A pallet changer stands over a drip tray, and this part closes the tray's outer end while the shuttle's drive passes through it. The tray is a welded steel channel of 3 mm sheet, 1240 mm wide and 315 mm high outside. From its centreline and underside: a steel beam 180 mm wide crosses the end between 153 and 173 mm up, and is lowered in after the tray is welded. A coupling of 49 mm diameter turns above it, 35 mm off centre and 207 mm up. Hose bundles about 13 mm thick pass 116 mm to either side, 184 mm up. A cover box welded outside has its inner walls at ±138 mm, and any opening must lie within it. The part holds back dripping coolant only. Yearly number: 120.

This is a lid for the end of a channel, so it is a flat plate of S235, 3 mm thick like the tray, laser cut to 1240 x 315 mm and seam welded. Its corners are rounded by 4 mm.

The one real choice is the opening. A closed window would have to be threaded over the beam, and the beam comes from above. So I cut a notch that is open at the top.

It is 264 mm wide. That leaves 42 mm on each side of the beam, room for the hose bundles with about 9 mm to spare, and it ends 6 mm inside the cover box's walls, so the box covers the whole opening.

The sill lies 143 mm above the tray's underside, 10 mm below the beam. The plate therefore still dams 140 mm of coolant above the tray's floor. The notch's lower corners have an 8 mm radius.

The model, in OpenSCAD:

```openscad
// Tray end right.
// Drawn where it stands in the machine, whose floor is z = 0: the tray's centreline is at y = 790, its underside at z = 480.

$fn = 96;

SPINDLE_Y = 790;
TOP_Z = 1800;
GUARD_Z = [795, 1500];
TRAY_X = [1693, 2805];
TRAY_Y = [170, 1410];
TRAY_Z = 480;
TRAY_T = 3;
CROSS_BEAM_Z = [TRAY_Z + TRAY_T, TRAY_Z + TRAY_T + 150];

function either(v, about = 0) = [about - v, about + v];

// A rectangle over the spans us and vs, with corners of radius r.
module oblong(us, vs, r) {
    offset(r = r)
        offset(delta = -r)
            translate([us[0], vs[0]])
                square([us[1] - us[0], vs[1] - vs[0]]);
}

// The profile's coordinates are y, z; the plate's thickness runs along x.
module tray_end(x, ys, z) {
    translate([x, 0, 0])
        rotate([90, 0, 90])
            linear_extrude(height = TRAY_T)
                difference() {
                    oblong(TRAY_Y, [TRAY_Z, GUARD_Z[0]], 4);
                    oblong(ys, [z, TOP_Z], 8);
                }
}

tray_end(TRAY_X[1] - TRAY_T, either(132, about = SPINDLE_Y), CROSS_BEAM_Z[1] - 10);
```
